In a half-bridge module this terminal joins both switches to a busbar. Either switch alone may feed it 200 A. Heights are from the module's underside; x and y from the busbar screw's axis, y to the back.

- Both tracks lie at height 4.4 mm: one in front (y = -1.3 to -9.3, x = -8.5 to 7.5), one behind (y = 1.3 to 9.3, x up to 7.5). Bond wires already stand on the rear one from y = 7.5 back.
- The plastic cover is lowered over the terminal once that is joined to the tracks. Its slot, 14.5 x 1.45 mm, is centred at y = 8.3.
- The cover's ceiling, at 20.9 mm, is solid beyond x = ±8.5; there is room below it to x = ±13.
- An M6 nut is then dropped from above into the cover's boss, whose top is at 29.2 mm. The busbar seat must end up over it.
- The busbar pushes or pulls with 100 N; little of this may reach the tracks.
- 100,000 a year.

The nut goes in last, so the top must pass the slot straight and be folded afterwards. I stamp and form the terminal from 1.2 mm copper, 14 mm wide, and nickel-plate it; 200 / 16.8 is 12 A/mm². The fold's inside radius equals the thickness, to spare the plating. The pad has a 6.6 mm hole over the nut.

From the slot the leg steps forward to y = 0, which also lets it flex. At height 9 mm it forks into two 6 mm fingers, one foot forwards and one backwards, so the switches are joined by a short path. A finger carries 28 A/mm², but only for about 10 mm.

A push rests on the boss. For a pull, shoulders 21 mm wide bear on the ceiling; 100 N on their two 2 mm ledges is 21 MPa. They stand 0.15 mm below it, so that the cover can seat. The step is too stiff to leave that play open: with its 8.2 mm, 6.4 mm of leg below it and EI = 120,000 × 2.0 N·mm², closing 0.15 mm would take 0.15 EI / (8.2³/3 + 8.2² × 6.4) = 59 N, and more where slot and busbar keep the leg upright. So most of the pull would reach the tracks. A dab of epoxy paste on each ledge, put on just before the cover, therefore fills the play, and sets before the top is folded. At 3,000 MPa it gives 0.15 × 21 / 3,000 = 0.001 mm, which by the same sum puts 0.4 N on the feet. The cover gives too, and each 0.01 mm of that adds 4 N, or more with the leg kept upright. The force that still reaches the feet is to be tested.

The model, in OpenSCAD, is of the terminal alone and leaves the 0.15 mm free for the epoxy:

```openscad
// Output terminal.

$fn = 96;

ROOF_Z = 22.7;
WALL = 1.8;
PAD_W = 14;
PAD_Z = 30.4;
PAD_TIP = -8;
PAD_CHAMFER = 1;
PAD_HOLE = 6.6;
STRIP_T = 1.2;
FOLD_R = 1.2;
LEG_Y = 8.2;
STEP_Z = 13.5;
BEND_R = 1.5;
TOE_Y = 6.5;
FINGER_GAP = 2;
FORK_Z = 8;  // forked just above the feet, so that the output bridges the two switches by a short way
SHOULDER_W = 21;  // the shoulders pass a busbar's pull to the ceiling, once epoxy fills the play
SHOULDER_Z = 17.5;
SHOULDER_PLAY = 0.15;  // lets the cover seat; filled with epoxy as it goes on
FRONT = -1;
BACK = 1;
// the upper switch lies at the back, the lower one in front
UPPER = BACK;
LOWER = FRONT;
OUTPUT_FEET = [LOWER, UPPER];
TILE_T = 0.38;
FOIL_T = 0.3;
FOIL_Z = 3.4;  // underside of the copper-clad ceramic tile that carries the tracks
CEILING_Z = ROOF_Z - WALL;
TILE_Z = FOIL_Z + FOIL_T;
TRACK_Z = TILE_Z + TILE_T;
CHIP_Z = TRACK_Z + FOIL_T;
FINGER_W = (PAD_W - FINGER_GAP) / 2;
eps = 0.01;

function unit(v) = v / norm(v);
function left(v) = [-v.y, v.x];

// Points and normals along a right-angled bend at p, from direction a to direction b
function bend(p, a, b, r) = [
    for (i = [0 : $fn / 4])
        let (t = 360 * i / $fn)
        [p + r * (b - a) + r * (a * sin(t) - b * cos(t)), left(a * cos(t) + b * sin(t))]
];

// Points and normals along a middle line with rounded corners
function stations(path, r) = let (n = len(path)) [
    [path[0], left(unit(path[1] - path[0]))],
    for (i = [1 : 1 : n - 2])
        each bend(path[i], unit(path[i] - path[i - 1]), unit(path[i + 1] - path[i]), r),
    [path[n - 1], left(unit(path[n - 1] - path[n - 2]))]
];

// Sheet strip along a middle line (y, z), centred on x; r is the inner bend radius
module strip(path, width, r = 0) {
    line = stations(path, r + STRIP_T / 2);
    rotate([90, 0, 90])
        linear_extrude(width, center = true)
            polygon([
                for (s = line) s[0] + s[1] * STRIP_T / 2,
                for (i = [len(line) - 1 : -1 : 0]) line[i][0] - line[i][1] * STRIP_T / 2
            ]);
}

// Middle line (y, z) below the shoulders: a springy step and a knee on the centre line, down to the fork
leg_path = [[LEG_Y, STEP_Z], [0, STEP_Z], [0, FORK_Z]];

// Middle line (y, z) from the fork to a foot on that side's substrate
function finger_path(side) =
    let (foot_z = CHIP_Z + STRIP_T / 2)
    [[0, FORK_Z], [0, foot_z], [side * TOE_Y, foot_z]];

// A power terminal, with its top folded onto the boss.
module terminal(feet) {
    pad_z = PAD_Z - STRIP_T / 2;
    root = [LEG_Y, SHOULDER_Z];

    difference() {
        union() {
            strip(concat([root], leg_path), PAD_W, BEND_R);
            strip([root, [LEG_Y, pad_z], [PAD_TIP, pad_z]], PAD_W, FOLD_R);

            for (i = [0, 1])
                translate([[-PAD_W / 2, FINGER_GAP / 2][i] + FINGER_W / 2, 0, 0])
                    strip(finger_path(feet[i]), FINGER_W, BEND_R);

            // shoulders
            strip([root, [LEG_Y, CEILING_Z - SHOULDER_PLAY]], SHOULDER_W);
        }

        // chamfered corners of the pad's tip
        for (side = [-1, 1])
            translate([side * PAD_W / 2, PAD_TIP, pad_z])
                rotate(45)
                    cube([PAD_CHAMFER * sqrt(2), PAD_CHAMFER * sqrt(2), STRIP_T + 2 * eps], center = true);

        // hole in the pad
        translate([0, 0, pad_z])
            cylinder(h = STRIP_T + 2 * eps, d = PAD_HOLE, center = true);

        // round end of the fork's gap
        translate([0, 0, FORK_Z])
            rotate([90, 0, 0])
                cylinder(h = STRIP_T + 2 * eps, d = FINGER_GAP, center = true);
    }
}

terminal(OUTPUT_FEET);
```
